A robot's harness climbs through the middle of a greased gearbox. This part keeps the two apart and stays still while everything round it turns.

Datum: the turning axis and the underside of a fixed boss, z up. The boss has a 50 mm bore, 20 mm long, an O-ring at its lower mouth that seals on 50 mm, and three M4 threads on a 63 mm circle facing down. Above the boss, gears with a 54 mm bore run round the part at about 800 rpm. A 50 × 65 × 8 lip seal sits at z 117 to 125, turns at up to 25 rpm and is already in its housing when this part goes in from below. The cables fill a 40 mm circle and enter from below. A plastic bush of 44 mm outside diameter goes into the top end. 400 a year.

The seal decides the material: it needs a hard, smooth track. I turn the tube from C45 hollow bar, then harden and plunge grind the track.

The outside is 49.96 mm. It slides through the boss, suits the O-ring and the lip seal, and clears the turning gears by 2 mm. The bore is 44 mm, which takes the bush and the 40 mm bundle and leaves a 3 mm wall.

The full diameter runs to z 125, the seal's top. It then tapers to 46.4 mm at z 130, so the lip slides on without folding over.

Below, a flange 72 mm wide and 4 mm thick takes the three M4 screws. The bore flares to 52 mm through it, so cables do not bend over a sharp edge.

CAD program (CadQuery, mm):

```python
"""Cable tube."""

import cadquery as cq

CLEARANCE = {3: 3.4, 4: 4.5, 5: 5.5, 6: 6.6, 8: 9, 10: 11, 14: 15}
FIT = 0.04
LEAD = 0.5

J1_SEAL = (50, 65, 8)
TUBE_R = (J1_SEAL[0] - FIT) / 2
FLANGE_R = 72 / 2
BORE_R = 44 / 2

profile = [
    (FLANGE_R - LEAD, -4),
    (FLANGE_R, -4 + LEAD),
    (FLANGE_R, -LEAD),
    (FLANGE_R - LEAD, 0),
    (TUBE_R, 0),
    (TUBE_R, 125),
    (46.4 / 2, 130),  # DIN 3760 lead-in
    (BORE_R + LEAD, 130),
    (BORE_R, 130 - LEAD),
    (BORE_R, 0),
    (52 / 2, -4),
]

tube = cq.Workplane("XZ").polyline(profile).close().revolve(360, (0, 0, 0), (0, 1, 0))

# three M4 clearance holes through the flange
holes = (
    cq.Workplane("XY", origin=(0, 0, -4))
    .polarArray(63 / 2, 0, 360, 3)
    .circle(CLEARANCE[4] / 2)
    .extrude(4 + 0.3)
)

result = tube.cut(holes)
```
